Please design the fixed cross-beam of a small survey catamaran. It carries the middle of the boat to hinged beam ends on either side. We need 80 a year.

Measure from the beam's centre. Two half-round saddles for a 25 mm round sit against one horizontal side, at ±27 mm. Each has an M5 thread at ±31.5 mm. Its screw comes from the opposite side through a 7.9 mm sleeve, which must press on the inside of the wall next to the saddle.

A hinge spigot, 21.8 mm across and 28 mm long, enters each end. The spigots' shoulders stand at ±135 mm. Each is cross-drilled 4.1 mm, vertically and horizontally, 13 mm from its shoulder.

The worst load is 45 N upward at ±334 mm. The beam lives outdoors and gets wet.

The saddles set the outside at 25 mm. With a 1.5 mm wall the bore is 22 mm, which leaves 0.1 mm all round the spigots for epoxy. So this is stock 6063-T6 tube, sawn to 270 mm, drilled and anodised.

The moment peaks at the saddles: 45 N x 0.307 m = 13.8 N m. The section modulus is 614 mm³, so the stress is about 23 MPa.

I put every hole on the horizontal diameter, where vertical bending stresses the wall least. That decides between the spigots' two rivet directions; those 4.1 mm holes pass through both walls.

At each saddle the far wall has an 8 mm hole that admits the sleeve. The near wall has only 5.5 mm, so the sleeve stops against it and the screw cannot flatten the tube.

CAD program (build123d, mm):

```python
"""Middle beam. z runs along it from one end, so that its centre lies at z = 135; x is horizontal, and the saddles sit on the -x side."""

import math
from build123d import *

TUBE_D = 25
TUBE_WALL = 1.5
SPINE_X = 27
BEAM_FOLD_X = 153
RIVET_HOLE = 4.1
RIVET_EDGE = 13
FORK_L = 18
SADDLE_OFFSET = 4.5
SADDLE_SCREW = 5
SLEEVE_HOLE = 8
MIDDLE_BEAM_L = 2 * (BEAM_FOLD_X - FORK_L)
UP = (Align.CENTER, Align.CENTER, Align.MIN)
SIDES = (1, -1)  # port, starboard


def sin(degrees):
    return math.sin(math.radians(degrees))


def cos(degrees):
    return math.cos(math.radians(degrees))


SADDLE_HOLES = [(0, SLEEVE_HOLE, False), (180, SADDLE_SCREW + 0.5, False)]
MIDDLE_BEAM_HOLES = [*[(MIDDLE_BEAM_L / 2 + s * (MIDDLE_BEAM_L / 2 - RIVET_EDGE), 0, RIVET_HOLE, True) for s in SIDES],
                     *[(MIDDLE_BEAM_L / 2 + s * (SPINE_X + SADDLE_OFFSET), *hole) for s in SIDES for hole in SADDLE_HOLES]]
diameter = TUBE_D
length = MIDDLE_BEAM_L
holes = MIDDLE_BEAM_HOLES

with BuildPart() as piece:
    with BuildSketch():
        Circle(diameter / 2)
        Circle(diameter / 2 - TUBE_WALL, mode=Mode.SUBTRACT)
    extrude(amount=length)
    for at, angle, d, both in holes:
        with Locations(Plane((0, 0, at), z_dir=(cos(angle), sin(angle), 0))):
            Cylinder(d / 2, diameter + 2, align=Align.CENTER if both else UP, mode=Mode.SUBTRACT)

result = piece.part
```
